- A sacrificial end stop for a robot's shoulder and elbow; five places in each robot, 1500 a year.
- Datum: its seat, a flat face with an M8 thread, 10 mm of it usable. Contact must come 28 mm above the seat.
- What it meets is hard: a flat iron face, or the side of a 25 mm steel dowel.
- Two of the five stand side by side, 23 mm between centres.
- The drives can press up to 16 kN on one stop. That must leave it unchanged.
- A crash brings up to 450 J to one stop. It should absorb this within about 15 mm, without springing back, and is then replaced with hand tools.
- Indoors, 0 to 45 °C.

This part has to be strong up to a known force and then collapse steadily. Soft aluminium 1050-H14 does that: it flows near 115 MPa and squashes without cracking.

At 16 mm diameter the area is 201 mm², so crushing starts at 23 kN, well above the drives' 16 kN. That holds on a flat face. The dowel's side bears along a line, where the metal gives way at about 300 MPa: the elbow's drive, with 12 kN, presses a groove 2.5 mm wide and 0.06 mm deep into the end. So the two studs that meet the dowel, as drawn, miss the need to stay unchanged. They must be bedded in when fitted: the elbow is driven against each once, at a creep and with its full torque. After that the same force makes the groove no deeper, and contact comes only 0.06 mm lower. Shortening from 28 to 14 mm absorbs about 115 × 5630 mm³ × ln 2 = 450 J. At half its height the stud has swollen to about 22.6 mm on average. Friction holds its ends back, so its middle bulges to 23 mm or a little more: the two of a pair, 23 mm apart, may touch late in the crush, which does no harm.

The head is a plain cylinder, since any step would start the collapse in one place. An 8 mm long M8 stud holds it. A 6.2 mm relief under the head lets the shoulder seat flat, so the load goes into the face and not the thread. It is turned on the end of a bar, parted off and left bare.

The part in CadQuery (millimetres):

```python
"""Crush stud."""

import cadquery as cq

CRUSH_STUD, CRUSH_THREAD, CRUSH_RELIEF = (16, 28), (8, 8), (6.2, 2.5)  # diameter and length of each

thread = (
    cq.Workplane("XY", origin=(0, 0, -CRUSH_THREAD[1]))
    .circle(CRUSH_THREAD[0] / 2)
    .extrude(CRUSH_THREAD[1] - CRUSH_RELIEF[1])
    .faces("<Z")
    .chamfer(0.8)
)
relief = cq.Workplane("XY").circle(CRUSH_RELIEF[0] / 2).extrude(-CRUSH_RELIEF[1])

stud = cq.Workplane("XY").circle(CRUSH_STUD[0] / 2).extrude(CRUSH_STUD[1]).union(relief).union(thread)

result = stud
```
